Insulate the slots of a stator in which wire is wound directly against the iron, at up to 80 V and 120 °C. Seen from the motor's axis, each slot lies between two 8 mm wide poles 45° apart. It runs from the backs of the pole shoes at 27 mm to flats at 33.3 mm, with 0.8 mm corners, and the shoes end 6.9 mm from their pole's centre line. The last 0.8 mm of each shoe's back is cut 0.5 mm deeper, for the edges of a PET wedge that slides in under the liner's lips after winding and shuts the slot's mouth. The stack is 85 mm long with a 1.5 mm insulating plate, cut to the same outline, on each end. Each of the two coil sides in a slot needs at least 28 mm², in a block 5.5 mm wide. A motor has eight slots, which makes 24,000 pieces a year.

The wire must not touch iron anywhere along the slot, including the backs of the shoes. I use one open profile that follows the shoe back, the pole's flank, the slot's back, and the same again on the next pole. Its mouth stays open for winding. A coil side reaches 4 + 0.5 + 5.5 = 10 mm from its pole's centre line, 3.1 mm past the shoe, so there it is the wedge that keeps the wire off the shoes' ends and the rotor. The liner's lips run to the ends of the shoes, over the cuts, and keep the wedge's edges in them.

At 24,000 a year an extruded PET profile, sawn to length, costs no forming work and keeps its corners, where folded film would spring open. PET stands 120 °C, but with little to spare.

The wall is 0.5 mm. That leaves 6.3 − 1.0 = 5.3 mm of depth, so a 5.5 mm wide coil side has 29 mm². Outer corners match the slot's 0.8 mm radius. The length is 85 + 2 × 1.5 = 88 mm, flush with the outer faces of both end plates, so no iron edge shows where the wire turns out of the slot.

The part in CadQuery (millimetres):

```python
"""Slot liner. Polyester profile that lines a slot; z = 0 at its rear end."""

import math
import cadquery as cq

SHEETS = 170
SHEET_T = 0.5
STACK_L = SHEETS * SHEET_T
POLES = 8
POLE_PITCH = 360 / POLES
POLE_W, SHOE_W = 8, 13.8
SHOE_BACK, SLOT_BACK, SLOT_R = 27, 33.3, 0.8    # along a pole, from the axis
LINER_T = 0.5
INSULATOR_T = 1.5


def lean(height, degrees):
    return height * math.tan(math.radians(degrees))


def polar(r, degrees):
    return (r * math.cos(math.radians(degrees)), r * math.sin(math.radians(degrees)))


def across_slot(corners):
    """The same corners on the next pole, in the opposite order."""
    return [(*polar(math.hypot(x, y), POLE_PITCH - math.degrees(math.atan2(y, x))), *radius) for x, y, *radius in corners[::-1]]


LINER_L = STACK_L + 2 * INSULATOR_T


def fold(inset):
    front, side, back, r = SHOE_BACK + inset, POLE_W / 2 + inset, SLOT_BACK - inset, SLOT_R - inset
    half = [(front, SHOE_W / 2), (front, side, r), (back, side, r)]
    return [*half, (back, lean(back, POLE_PITCH / 2), r), *across_slot(half)]


corners = [*fold(0), *fold(LINER_T)[::-1]]

liner = cq.Workplane("XY").polyline([c[:2] for c in corners]).close().extrude(LINER_L)
for u, v, radius in (c for c in corners if len(c) == 3):
    liner = liner.edges(cq.selectors.NearestToPointSelector((u, v, LINER_L / 2))).fillet(radius)

result = liner
```
